On each ceramic tile of a power module, one copper area must pass 167 A from a busbar foot to the chopper diode's wires. Datum: tile centre, x across, y along.

- Busbar foot: flat from x 13.5 to 16.8, 16 mm wide, centred at y 8.5, welded ultrasonically.
- Diode wires: eight of 0.5 mm at 1.2 mm pitch, centred at y 11, with 1.2 mm bonds centred at x 8.5.
- On one tile a 0.3 mm sense wire lands near x 18.3, y 11.7.
- Neighbouring copper at other potentials: output area up to x 5, plus area up to y -2.5, sensor pads from x 21.
- Tile edge at y 18.5; keep 0.8 mm bare.

Leave at least 1.2 mm to all other copper. The tile's other copper is 0.3 mm thick. The joints lie under gel at up to 150 °C. We make 120,000 a year.

The joints set the size. In x the area must hold the diode bonds at 8.5, the foot up to 16.8 and the sense wire beyond it, so it runs from 6.5 to 19.5. That leaves 1.5 mm to the output copper and 1.5 mm to the sensor pads. In y it runs from -0.5 to 17.5: 1 mm past each side of the foot, 2 mm from the plus copper and 1 mm from the tile's edge. The result is a plain 13 x 18 mm rectangle.

It is 0.3 mm copper, like the rest of the tile. Current crosses about 5 mm from wires to foot. The wires feed only 7 x 1.2 + 0.5 = 8.9 mm of the width; without counting on any spread beyond that, the section is 8.9 x 0.3 = 2.67 mm². Copper at 150 °C, of 0.026 ohm mm²/m, then loses at most about 1.4 W, which the ceramic below takes away.

The piece is blanked from strip, with 0.5 mm corner radii, and left bare for brazing.

CAD program (CadQuery, mm):

```python
"""Minus island, drawn about its own middle, which lies at x 13, y 8.5 from the tile's centre."""

import cadquery as cq

EDGE_R = 0.5
FOIL_T = 0.3
MINUS_ISLAND = (13, 18)


def foil(width, length, t=FOIL_T):
    return (
        cq.Workplane("XY")
        .rect(width, length)
        .extrude(t)
        .edges("|Z")
        .fillet(EDGE_R)
    )


result = foil(*MINUS_ISLAND)
```
